The last tilting link of a robot arm hangs on one gear unit and carries another with its motor; the datum is where the two axes cross. On the left, 36 mm off, is the first unit's output: 50 mm across, with eight M4 threads on 38 mm, a 3 mm dowel toward the rear, and a 17.5 mm cable liner through its middle; the forearm begins 40 mm off. An M3 screw 12 mm below the middle holds the liner's 30 mm collar. Ahead, the second unit's 73 mm flange rests at 60 mm with its 56 mm body reaching 8 mm back and six M4 screws on 65 mm, and its motor's face is at 38 mm: 40 mm square, 101 mm long to the rear, with a 30 mm spigot and two M4 screws on 46 mm. A clip for the air tubes takes an M4 screw 35 mm to the right and 47 mm ahead, and a 4 mm gauge plate that zeroes the axes needs a notch at the left of the flange's seat. Flat leads 2 mm thick pass between link and motor; the link tilts ±130° in coolant and must bear 92 Nm in any direction, and 200 are needed a year.

The link is a flat arm with a ring at its front. That shape draws from a sand mould without a core, so A356 is cast and then milled from four sides.

The ring is 22 mm deep, from the motor's face to the gear unit's flange, and is bored 56 mm for the unit, so motor and unit share one piece. The arm is 15 mm thick and at least 52 mm high between its screws and the ring. At 92 Nm across its thin way that is 92,000 / 1,950 = 47 MPa in the plain section, and more at the screws' counterbores; the motor's face runs into it with a 2 mm radius.

Toward the tail the arm thins to 10 mm, which leaves 8 mm beside the motor for the flat leads. Its outer face stays 2 mm off the forearm. A 2 mm deep recess centres it on the output, and the eight screws are sunk in counterbores of their own, but for the rear two, whose heads stand 2 mm out of the thin tail and leave 6 mm beside the motor.

CAD program (CadQuery, mm):

```python
"""Wrist body. The tilting bracket: motor 6 hangs behind its ring, reducer 6 sits in it."""

import math
import cadquery as cq

STOCK = 3
DRAFT = 1.1
PITCH = {3: 0.5, 4: 0.7}
CORE = {3: 2.5, 4: 3.3}
CLEAR = {3: 3.4, 4: 4.5}
SINK = {3: 6, 4: 8}
NOTCH_W, NOTCH_DEPTH, NOTCH_L = 4, 3, 8  # zero notches
MOTOR_6_SPIGOT_D, MOTOR_6_PCD, MOTOR_6_SCREW, MOTOR_6_HOLES, MOTOR_6_FLANGE_T = 30, 46, 4, 2, 6
REDUCER_5_OUT_D, REDUCER_5_OUT_N, REDUCER_5_OUT_PCD, REDUCER_5_OUT_SCREW = 50, 8, 38, 4  # strain wave 17, hollow
REDUCER_6_BODY_D, REDUCER_6_LENGTH, REDUCER_6_FLANGE_AT, REDUCER_6_FLANGE_T = 56, 32, 16, 8  # strain wave 14
REDUCER_6_CASE_N, REDUCER_6_CASE_PCD, REDUCER_6_CASE_SCREW = 6, 65, 4
LINER_5_D = 17.5
OUTPUT_5_X = -36
CLIP_6_X = 35
CLIP_6_Y = 47
CLIP_GRIP = 3
WRIST_X0, WRIST_X1, WRIST_SEAT_X, WRIST_SEAT_D, WRIST_DISC_R, WRIST_RING_R = -38, -23, -30, 32, 30, 37
WRIST_TAIL_X, WRIST_TAPER, WRIST_NOSE_R = -28, (-15, 5), 26  # the arm is thick from its screws to the ring and thin at its tail, where the flat leads lie
LINER_SCREW_R = 12
MOTOR_6_Y, OUTPUT_6_Y = 38, 84
MOTOR_6_FACE_X, MOTOR_6_FACE_R = -22.5, 2  # where the motor's face runs out into the arm, and with what radius
RING_6_Y = OUTPUT_6_Y - REDUCER_6_FLANGE_AT - REDUCER_6_FLANGE_T


def polar(r, degrees):
    return r * math.cos(math.radians(degrees)), r * math.sin(math.radians(degrees))


def tapped(size, reach):
    """Core diameter, thread diameter, thread depth and core depth for a screw that reaches this far in."""
    thread = math.ceil(reach + 2 * PITCH[size])
    return CORE[size], size, thread, math.ceil(thread + 2 * PITCH[size])


def two_circles(r0, r1, apart):
    """Two circles along u and the tangents between them."""
    a = math.degrees(math.acos((r0 - r1) / apart))
    (u0, v0), (u1, v1) = polar(r0, a), polar(r1, a)
    return (
        cq.Workplane("YZ", origin=(WRIST_X0, 0, 0))
        .moveTo(u0, v0)
        .threePointArc((-r0, 0), (u0, -v0))
        .lineTo(apart + u1, -v1)
        .threePointArc((apart + r1, 0), (apart + u1, v1))
        .close()
    )


back, w = MOTOR_6_Y - STOCK, WRIST_RING_R + 3


def room_outline(z):
    """The room's outline at height z; it widens away from the middle plane."""
    grow = z * math.tan(math.radians(DRAFT))
    bend = grow * math.tan(math.atan2(WRIST_X1 - WRIST_TAIL_X, WRIST_TAPER[1] - WRIST_TAPER[0]) / 2)
    tail, x, y, r = WRIST_TAIL_X - grow, WRIST_X1 - grow, back + grow, 3 + grow
    k = r * (1 - math.sqrt(0.5))
    return (
        cq.Workplane("XY", origin=(0, 0, z))
        .moveTo(tail, -w)
        .lineTo(tail, WRIST_TAPER[0] + bend)
        .lineTo(x, WRIST_TAPER[1] + bend)
        .lineTo(x, y - r)
        .threePointArc((x + k, y - k), (x + r, y))
        .lineTo(w, y)
        .lineTo(w, -w)
        .close()
        .val()
    )


# arm
body = two_circles(WRIST_DISC_R, WRIST_NOSE_R, RING_6_Y - 24).extrude(-WRIST_X0)

# for motor 6
room = cq.Workplane(obj=cq.Solid.makeLoft([room_outline(0), room_outline(w)], True))
body = body.cut(room).cut(room.mirror("XY"))

# ring, with its outer corner rounded
ring_profile = cq.Wire.makePolygon(
    [
        cq.Vector(0, back, 0),
        cq.Vector(25, back, 0),
        cq.Vector(29, MOTOR_6_Y + 1, 0),
        cq.Vector(WRIST_RING_R, MOTOR_6_Y + 4, 0),
        cq.Vector(WRIST_RING_R, RING_6_Y + STOCK, 0),
        cq.Vector(0, RING_6_Y + STOCK, 0),
    ],
    close=True,
)
corner = [v for v in ring_profile.Vertices() if abs(v.X - WRIST_RING_R) < 0.01 and abs(v.Y - MOTOR_6_Y - 4) < 0.01]
ring = cq.Workplane("XY").add(ring_profile.fillet2D(2, corner)).toPending().revolve(360, (0, 0), (0, 1))
body = body.union(ring)

# front of the ring and the flat for the clip
body = body.intersect(
    cq.Workplane("XY").box(CLIP_6_X + 50, RING_6_Y + 50, 100, centered=False).translate((-50, -50, -50))
)

# seats of output 5 and the liner
body = body.cut(
    cq.Workplane("XY")
    .polyline(
        [
            (WRIST_X0, 0),
            (WRIST_X0, REDUCER_5_OUT_D / 2 + 0.5),
            (WRIST_X0 + 0.5, REDUCER_5_OUT_D / 2),
            (OUTPUT_5_X, REDUCER_5_OUT_D / 2),
            (OUTPUT_5_X, LINER_5_D / 2),
            (WRIST_SEAT_X - 0.5, LINER_5_D / 2),
            (WRIST_SEAT_X, LINER_5_D / 2 + 0.5),
            (WRIST_SEAT_X, WRIST_SEAT_D / 2),
            (WRIST_X1 + 1, WRIST_SEAT_D / 2),
            (WRIST_X1 + 1, 0),
        ]
    )
    .close()
    .revolve(360, (0, 0), (1, 0))
)

# motor 6 face
body = body.cut(
    cq.Workplane("XY")
    .box(50 - MOTOR_6_FACE_X, 10, 100, centered=False)
    .edges("|Z")
    .fillet(MOTOR_6_FACE_R)
    .translate((MOTOR_6_FACE_X, MOTOR_6_Y - 10, -50))
)

# seats of motor 6 and reducer 6
floor = OUTPUT_6_Y - REDUCER_6_LENGTH - 1
body = body.cut(
    cq.Workplane("XY")
    .polyline(
        [
            (0, MOTOR_6_Y),
            (MOTOR_6_SPIGOT_D / 2, MOTOR_6_Y),
            (MOTOR_6_SPIGOT_D / 2, floor),
            (REDUCER_6_BODY_D / 2, floor),
            (REDUCER_6_BODY_D / 2, RING_6_Y - 0.5),
            (REDUCER_6_BODY_D / 2 + 0.5, RING_6_Y),
            (0, RING_6_Y),
        ]
    )
    .close()
    .revolve(360, (0, 0), (0, 1))
)

# zero notch
notch_x0, notch_x1 = WRIST_RING_R - NOTCH_DEPTH, WRIST_RING_R + 6 + NOTCH_W / 2
body = body.cut(
    cq.Workplane("XZ", origin=(0, RING_6_Y, 0))
    .center(-(notch_x0 + notch_x1) / 2, 0)
    .slot2D(notch_x1 - notch_x0, NOTCH_W)
    .extrude(NOTCH_L)
)

# output 5 screws and dowel
body = (
    body.copyWorkplane(cq.Workplane("YZ", origin=(WRIST_X1, 0, 0)))
    .polarArray(REDUCER_5_OUT_PCD / 2, 180 / REDUCER_5_OUT_N, 360, REDUCER_5_OUT_N)
    .cboreHole(CLEAR[REDUCER_5_OUT_SCREW], SINK[REDUCER_5_OUT_SCREW], WRIST_X1 - WRIST_SEAT_X, WRIST_X1 - OUTPUT_5_X + 1)
    .copyWorkplane(cq.Workplane("YZ", origin=(WRIST_X1, 0, 0)))
    .pushPoints([(-REDUCER_5_OUT_PCD / 2, 0)])
    .hole(3, WRIST_X1 - OUTPUT_5_X)
)

# case 6 screws
body = (
    body.copyWorkplane(cq.Workplane("ZX", origin=(0, RING_6_Y, 0)))
    .polarArray(REDUCER_6_CASE_PCD / 2, 0, 360, REDUCER_6_CASE_N)
    .cboreHole(*tapped(REDUCER_6_CASE_SCREW, 16 - REDUCER_6_FLANGE_T))
)

# motor 6 screws
body = (
    body.copyWorkplane(cq.Workplane("XZ", origin=(0, MOTOR_6_Y, 0)))
    .polarArray(MOTOR_6_PCD / 2, 45, 360, MOTOR_6_HOLES)
    .cboreHole(*tapped(MOTOR_6_SCREW, 12 - MOTOR_6_FLANGE_T))
)

# wrist clip screw
body = (
    body.copyWorkplane(cq.Workplane("YZ", origin=(CLIP_6_X, 0, 0)))
    .pushPoints([(CLIP_6_Y, 0)])
    .cboreHole(*tapped(4, 10 - CLIP_GRIP))
)

# liner screw, tapped right through
body = (
    body.copyWorkplane(cq.Workplane("YZ", origin=(WRIST_SEAT_X, 0, 0)))
    .pushPoints([(0, -LINER_SCREW_R)])
    .hole(3, WRIST_SEAT_X - OUTPUT_5_X)
)

result = body
```
